Job: hold a small gearmotor across the torso of a walking robot. All sizes in mm from the motor's face, on its axis.

- Motor: 12 high, 10 deep; terminals end 25.2 behind the face. Boss 4 in diameter and 0.7 long; shaft 10 long. M1.6 threads, 2.6 deep, 4.5 above and below the axis.
- Pinion: its 5.5 hub begins 2.2 ahead of the face.
- Frame: 12 deep, with a seat 21.1 high and 30.7 behind the face. The wall there is 2 thick, with holes for M3 x 6 screws 3.1 in front of and behind the axis.
- Two 4 mm shafts run parallel to the axis, 22.5 above and below it.
- A flat battery is taped to the front over an area 15 wide and 21 high.
- The motor stalls at 0.12 N m.
- The buyer fits the motor with a hex key.
- 1,500 a year.

The holder has to bridge from the motor's face to a wall 30.7 mm behind it, so I make it a closed ring round the motor. It is milled from 6061-T6, 21 mm high to fit the seat and 12 mm deep like the frame.

The face plate is 2 mm thick, which leaves the pinion's hub 0.2 mm. With its shaft the motor is 35 mm long and can't go endways into the 26.7 mm window. A 4.1 mm slot, open to the back, lets the boss slide in sideways, and its round end centres the motor. At stall the two motor screws take 120/9 = 13 N each.

Rails of 3 mm run above and below, 1.5 mm clear of the motor. Their front edges stand 1 mm proud of it and carry the battery's tape. The foot is 4 mm thick, the length of screw left after the frame's wall.

CAD program (build123d, mm):

```python
"""Motor holder. The motor's face bears on x = 0; Y points up and Z to the robot's front.

MOTOR_X and FRAME_RIGHT count from midway between the robot's legs.
"""

from build123d import *

CORNER = 1.3  # milled inside corners
CLEAR = {1.6: 1.8, 2: 2.2, 2.5: 2.9, 3: 3.4}
FRAME_RIGHT = 22.5
FRAME_T = 12
FRAME_WALL = 2.5
RECESS = 0.5
MOTOR_X = -10.2
MOTOR_BOSS_D = 4
MOTOR_SCREW_PITCH = 9
HOLDER_H, HOLDER_WINDOW_H, HOLDER_FACE_T, HOLDER_FOOT_T, HOLDER_R = 21, 15, 2, 4, 1.5
HOLDER_SLOT_W = MOTOR_BOSS_D + 0.1  # the motor slides in sideways
HOLDER_SCREW_PITCH = 6.2
HOLDER_END = FRAME_RIGHT - FRAME_WALL + RECESS
HOLDER_L = HOLDER_END - MOTOR_X


def span(x0, x1, y0, y1, radius=0):
    """A rectangle between limits, with round corners if a radius is given."""
    with BuildSketch(mode=Mode.PRIVATE) as rectangle:
        with Locations(((x0 + x1) / 2, (y0 + y1) / 2)):
            RectangleRounded(x1 - x0, y1 - y0, radius) if radius else Rectangle(x1 - x0, y1 - y0)
    return rectangle.sketch


def holder_outline():
    return span(-HOLDER_FACE_T, HOLDER_L, -HOLDER_H / 2, HOLDER_H / 2, HOLDER_R)


def holder_window():
    return span(0, HOLDER_L - HOLDER_FOOT_T, -HOLDER_WINDOW_H / 2, HOLDER_WINDOW_H / 2, CORNER)


with BuildPart() as holder:
    extrude(holder_outline(), FRAME_T / 2, both=True)
    extrude(holder_window(), FRAME_T, both=True, mode=Mode.SUBTRACT)
    with BuildSketch(Plane.YZ):
        with Locations((0, -FRAME_T / 2)):
            SlotCenterToCenter(FRAME_T, HOLDER_SLOT_W, rotation=90)
        with GridLocations(MOTOR_SCREW_PITCH, 0, 2, 1):
            Circle(CLEAR[1.6] / 2)
    extrude(amount=-HOLDER_FACE_T, mode=Mode.SUBTRACT)
    with Locations(Plane.YZ.offset(HOLDER_L)):
        with GridLocations(0, HOLDER_SCREW_PITCH, 1, 2):
            Hole(3 / 2, HOLDER_FOOT_T)

result = holder.part
```
